Five push switches and two lamps sit under the control panel of a lab instrument that gets splashed and wiped with ethanol. This part is the panel's face there: users press the switches through it, and no liquid may get in at the keys.

Measured from the lower left corner of its bed in the cover, 157 x 57 mm with 3.5 mm corners:
- switches at x 64, 82, 100, 118 and 136, y 25. Their 3.5 mm buttons end 0.45 mm above the bed's floor and travel 0.25 mm;
- each switch has an opening of 16 x 10.5 mm in the bed;
- light pipes, 2.8 mm thick, come up through the face at x 64 and 136, y 43.5, and are glued in.

Gloved fingers must feel where the keys are. The face should lie level with the panel around it, which is 0.25 mm above the bed. Quantity 500 a year.

Separate key caps would leave gaps for liquid, so the face is one closed sheet and the keys are raised areas in it. PET film 0.254 mm thick fills the bed, bends with a 0.25 mm stroke and stands ethanol. The keys are formed over a tool, then the sheet is trimmed to 156 x 56 mm, 0.5 mm inside the bed's edge.

Each key is 15.5 x 10 mm at its foot and 0.5 mm high. Its underside then stands 0.05 mm above the button, so the switch is not held down, yet hardly any stroke is lost. The sides slope at only 30° to the sheet, which stretches the film little and lets it give. At 18 mm pitch 2.5 mm of flat film remains between keys, 2 mm of it bonded to the bed.

The only openings are two 3 mm holes for the light pipes, sealed by their glue.

The part in build123d (millimetres):

```python
"""Key overlay. The lower left corner of its bed lies at x -5.5, y 3.5, and the bed's floor at z 130.746."""

import math
from build123d import *

PANEL_Z = 131
MEMBRANE = 0.254
EMBOSS = 0.5
OVERLAY_X = (-5, 151)
KEY_OVERLAY_Y = (4, 60)
KEY_L = 15.5
KEY_W = 10
KEYS = [(58.5 + 18 * k, 28.5) for k in range(5)]
LAMPS = [(KEYS[0][0], 47), (KEYS[-1][0], 47)]
BELOW = (Align.CENTER, Align.CENTER, Align.MAX)
CUT = Mode.SUBTRACT


def rect(x, y, radius=0, mode=Mode.ADD):
    """A rectangle from x[0] to x[1] and from y[0] to y[1]."""
    with Locations((sum(x) / 2, sum(y) / 2)):
        size = abs(x[1] - x[0]), abs(y[1] - y[0])
        RectangleRounded(*size, radius, mode=mode) if radius else Rectangle(*size, mode=mode)


def holes(places, d, depth):
    with Locations(*places):
        Cylinder(d / 2, depth, align=BELOW, mode=CUT)


def keypad_form(t, margin=0):
    """All that lies t or more under the keypad's face."""
    shrink = t * math.tan(math.radians(15))
    with BuildPart() as form:
        with BuildSketch(Plane.XY.offset(PANEL_Z - t)):
            rect(*[(low - margin, high + margin) for low, high in (OVERLAY_X, KEY_OVERLAY_Y)], 3)
        extrude(amount=t - 10)
        for place in KEYS:
            with BuildSketch(Plane.XY.offset(PANEL_Z - t)), Locations(place):
                RectangleRounded(KEY_L - 2 * shrink, KEY_W - 2 * shrink, 1.5 - shrink)
            extrude(amount=EMBOSS, taper=60)
    return form.part


with BuildPart() as overlay:
    add(keypad_form(0))
    add(keypad_form(MEMBRANE), mode=CUT)
    holes([(x, y, PANEL_Z) for x, y in LAMPS], 3, MEMBRANE)  # the light pipes are sealed in with glue

result = overlay.part
```
